- Upper half of a vented 120 ml water tank that also forms one end of a window robot's housing. The user should see the level. 30,000 a year.
- Datum: glass z = 0, robot's middle x = y = 0; the tank lies toward -y.
- The outside continues the cover's dome: crown z = 75 at y = 11, 145 mm radius across, falling by (y - 11)²/1470 along. The walls continue the cover's, which lean in by 2° upward from their outline at the seam, z = 32; there this end lies at y = -132.8. The cover's opening starts at y = -55.7 on the centre line and at y = -48.2 where x = ±48.6; its sides run back to x = ±52.2 at y = -79.6, and there turn out through the walls. The joint is at z = 47, where these places are measured; upward the opening widens by 0.7° on each side.
- An ABS tub with 1.5 mm walls rises inside and is joined watertight to this part.
- A soft filler plug, 16.4 mm wide and 2 mm thick, lies flush from y = -51.3 to -84.5. Its stopper fits a 9 mm hole at y = -68.3, with a bead that springs out 7 mm below the surface. Its tether's peg needs a 2.6 mm hole at y = -81. The plug's end at y = -51.3 reaches over a finger dish in the cover, 3.6 mm deep.

The level must show and the tub is ABS, so I mould this in ABS too, in a clear grade with a smoke tint, as common ABS is opaque: like welds to like. The wall is 1.8 mm, and its underside runs parallel to the dome. The tub's rim can then meet it at the same depth, except under the plug's recess, for ultrasonic welding. With the tank vented, the wall carries only water and handling.

The edge keeps 0.25 mm from the cover's opening at z = 47. Both are drafted by 0.7°, away from each other, so the gap grows upward, to about 0.9 mm at the outer surface on the centre line. The outer edges are rounded by 2.2 mm.

The plug lies in a recess 16.8 mm wide and 2 mm deep. The wall dips under it and keeps its 1.8 mm there. The dip's two flanks are 2 mm high and slope at 45°, because the tub's rim crosses them: with only the mould's 0.7° they would lie along the welding stroke, and the joint could leak there for want of pressure. At 45° they close by 0.7 of the stroke. The price is a wall about 2.8 mm thick beside the recess, which may show a faint sink mark. I ask the tub's designer to cut the rim to the same slopes, from x = ±9.3 at the dip's floor up to x = ±11.2, and to carry the welding ridge over them. The recess runs out at the cover's side, so a finger can get at the plug's end.

Below the filler hole stands a neck with about 1.5 mm of wall, ending 7 mm under the outer surface, where the stopper's bead catches. All openings lie along the mould's pull, so the tool needs no slide.

CAD program (FreeCAD, mm):

```python
"""Tank shell."""

import math
import FreeCAD as App
import Part
from FreeCAD import Vector

HEIGHT = 75
DRAFT = 0.7
SKIN_DRAFT = 2
SEAM = 32
PLAN = [(14, 131.3, 260), (42, 128.5, 24), (58.6, 92, 100), (64.7, 39.5, 7), (58, 31, 9)]
TANK_END_MORE = 1.5  # the tank's end is so much longer than the robot's other end
CROWN_Y = 11
DOME_ALONG = 735
DOME_ACROSS = 145
TANK_ROUND = 2.2
TANK_Y, TANK_CORNER, TANK_Z, TANK_GAP, TANK_WALL = -55.7, (48.6, -48.2), 47, 0.25, 1.8
TANK_EDGE = [(49.6, -60, 60), (52.2, -79.6, 8), (70, -79.6, 0)]
PLUG_W = 16.4
PLUG_END = -84.5
PLUG_T = 2
FILLER_Y = -68.3
FILLER_D = 9
TETHER_Y = -81
TETHER_D = 2.6


def lean(height, angle=DRAFT):
    return abs(height) * math.tan(math.radians(angle))


def rounded(corners, inset, z):
    """The bends of an outline through counterclockwise (x, y, corner radius), drawn in by inset.

    A bend is a list of one point, or of an arc's start, middle and end."""
    bends = []
    for i, (x, y, r) in enumerate(corners):
        before, after = corners[i - 1], corners[(i + 1) % len(corners)]
        p = Vector(x, y, z)
        d1 = Vector(x - before[0], y - before[1], 0).normalize()
        d2 = Vector(after[0] - x, after[1] - y, 0).normalize()
        n1, n2 = Vector(d1.y, -d1.x, 0), Vector(d2.y, -d2.x, 0)
        if r:
            side = 1 if d1.cross(d2).z > 0 else -1
            t = r * math.tan(d1.getAngle(d2) / 2)
            start, end = p - d1 * t, p + d2 * t
            center = start - n1 * (side * r)
            n = (n1 + n2).normalize()
            bends.append([start - n1 * inset, center + n * (side * r - inset), end - n2 * inset])
        else:
            bends.append([p - (n1 + n2) * (inset / (1 + n1.dot(n2)))])
    return bends


def outline(bends):
    """A closed wire of the bends and the straight lines between them."""
    edges = []
    for bend, following in zip(bends, bends[1:] + bends[:1]):
        if len(bend) == 3:
            edges.append(Part.Arc(*bend).toShape())
        if (following[0] - bend[-1]).Length > 1e-6:
            edges.append(Part.LineSegment(bend[-1], following[0]).toShape())
    return Part.Wire(edges)


def dome_z(x, y):
    return HEIGHT - DOME_ACROSS + math.sqrt(DOME_ACROSS**2 - x**2) - (y - CROWN_Y) ** 2 / (2 * DOME_ALONG)


def plan(inset, z):
    half = PLAN + [(x, -y - TANK_END_MORE * (y > 100), r) for x, y, r in PLAN[::-1]]
    corners = half + [(-x, y, r) for x, y, r in half[::-1]]
    return outline(rounded(corners[::-1], inset, z))


def dome(inset=0):
    """All that lies under the doubly curved top."""
    r, half, sections = DOME_ACROSS - inset, 75, []
    for step in (-160, 0, 160):
        y = CROWN_Y + step
        top = HEIGHT - inset - step**2 / (2 * (DOME_ALONG - inset))
        edge = top - r + math.sqrt(r**2 - half**2)
        a, b = Vector(-half, y, edge), Vector(half, y, edge)
        c, d = Vector(half, y, -10), Vector(-half, y, -10)
        sections.append(Part.Wire([
            Part.Arc(a, Vector(0, y, top), b).toShape(),
            Part.LineSegment(b, c).toShape(),
            Part.LineSegment(c, d).toShape(),
            Part.LineSegment(d, a).toShape(),
        ]))
    return Part.makeLoft(sections, True, False)


def walls(inset, bottom, top):
    """The plan between two heights above the seam, leaning in from it."""
    return Part.makeLoft([plan(inset + lean(z - SEAM, SKIN_DRAFT), z) for z in (bottom, top)], True, True)


def hull(side=0, top=0, bottom=SEAM):
    """Walls and dome, drawn in by so much at the side and at the top."""
    return walls(side, bottom, 80).common(dome(top)).Solids[0]


def tank_plan(inset, z):
    """The tank's share of the plan."""
    side = [(TANK_CORNER[0] - 0.7, -40, 0), *TANK_EDGE, (70, -140, 0)]
    bends = rounded(side[::-1] + [(-x, y, r) for x, y, r in side], inset, z)

    # The front is an arc, with corners of radius 1 to the sides
    r = (TANK_CORNER[0] ** 2 + (TANK_CORNER[1] - TANK_Y) ** 2) / (2 * (TANK_CORNER[1] - TANK_Y))
    center = Vector(0, TANK_Y + r, z)
    low = Vector(side[1][0], side[1][1], z)
    d = (Vector(side[0][0], side[0][1], z) - low).normalize()
    n = Vector(d.y, -d.x, 0)
    w = low - n - center
    along = -w.dot(d) - math.sqrt(w.dot(d) ** 2 - w.dot(w) + (r + 1) ** 2)
    corner = low - n + d * along
    m = (center - corner).normalize()
    right = [corner + v * (1 - inset) for v in (n, (n + m).normalize(), m)]
    left = [Vector(-v.x, v.y, v.z) for v in right[::-1]]
    front = [right[-1], Vector(0, TANK_Y - inset, z), left[0]]
    bends[len(side) - 1:len(side) + 1] = [right, front, left]
    return outline(bends)


def plug_plan(gap, top, z):
    r = PLUG_W / 2 + gap
    y1, y2 = top - PLUG_W / 2, PLUG_END + PLUG_W / 2
    return outline([
        [Vector(r, y1, z), Vector(0, y1 + r, z), Vector(-r, y1, z)],
        [Vector(-r, y2, z), Vector(0, y2 - r, z), Vector(r, y2, z)],
    ])


def bore(x, y, d, z0, z1):
    return Part.makeCylinder(d / 2, z1 - z0, Vector(x, y, z0))


def plug_bulge():
    """The underside of the plug's recess. Its flanks slope at 45 degrees, so that the weld with the tub's rim gets pressure."""
    # It is tilted to follow the dome, and leaves the full wall at the recess's lower edges
    z, tilt = dome_z(0, FILLER_Y), math.degrees(math.atan((CROWN_Y - FILLER_Y) / DOME_ALONG))
    wedge = Part.makeLoft([plug_plan(0.3, -40, z - 5), plug_plan(0.3 + 5, -40, z)], True, True)
    wedge = wedge.rotated(Vector(0, FILLER_Y, z), Vector(1, 0, 0), tilt)
    return wedge.cut(dome(PLUG_T + TANK_WALL))


def tank_shell_bounds():
    z0, z1 = TANK_Z - 1, 80
    return Part.makeLoft([tank_plan(TANK_GAP + lean(z - z0), z) for z in (z0, z1)], True, True)


neck = dome_z(0, FILLER_Y)
shell = hull(0, 0, TANK_Z)
top_face = max(shell.Faces, key=lambda f: f.CenterOfMass.z)
shell = shell.makeFillet(TANK_ROUND, top_face.Edges)
shell = shell.cut(hull(TANK_WALL, TANK_WALL).cut(plug_bulge()))
shell = shell.common(tank_shell_bounds())
shell = shell.fuse(Part.makeCone((FILLER_D + 3) / 2 + lean(4), (FILLER_D + 3) / 2, 4,
                                 Vector(0, FILLER_Y, neck - 3), Vector(0, 0, -1)))
recess = Part.Face(plug_plan(0.2, -40, 58)).extrude(Vector(0, 0, 20))
shell = shell.cut(recess.cut(dome(PLUG_T)))
# The rim of the plug's recess is rounded
rim = [e for e in shell.Edges
       if abs(e.CenterOfMass.x) < PLUG_W and e.CenterOfMass.y > PLUG_END - 1
       and all(abs(v.Z - dome_z(v.X, v.Y)) < 0.1 for v in e.Vertexes)]
shell = shell.makeFillet(0.8, rim)
shell = shell.cut(bore(0, FILLER_Y, FILLER_D, 58, 78))
shell = shell.cut(bore(0, TETHER_Y, TETHER_D, 58, 78))

result = shell
Part.show(result)
```
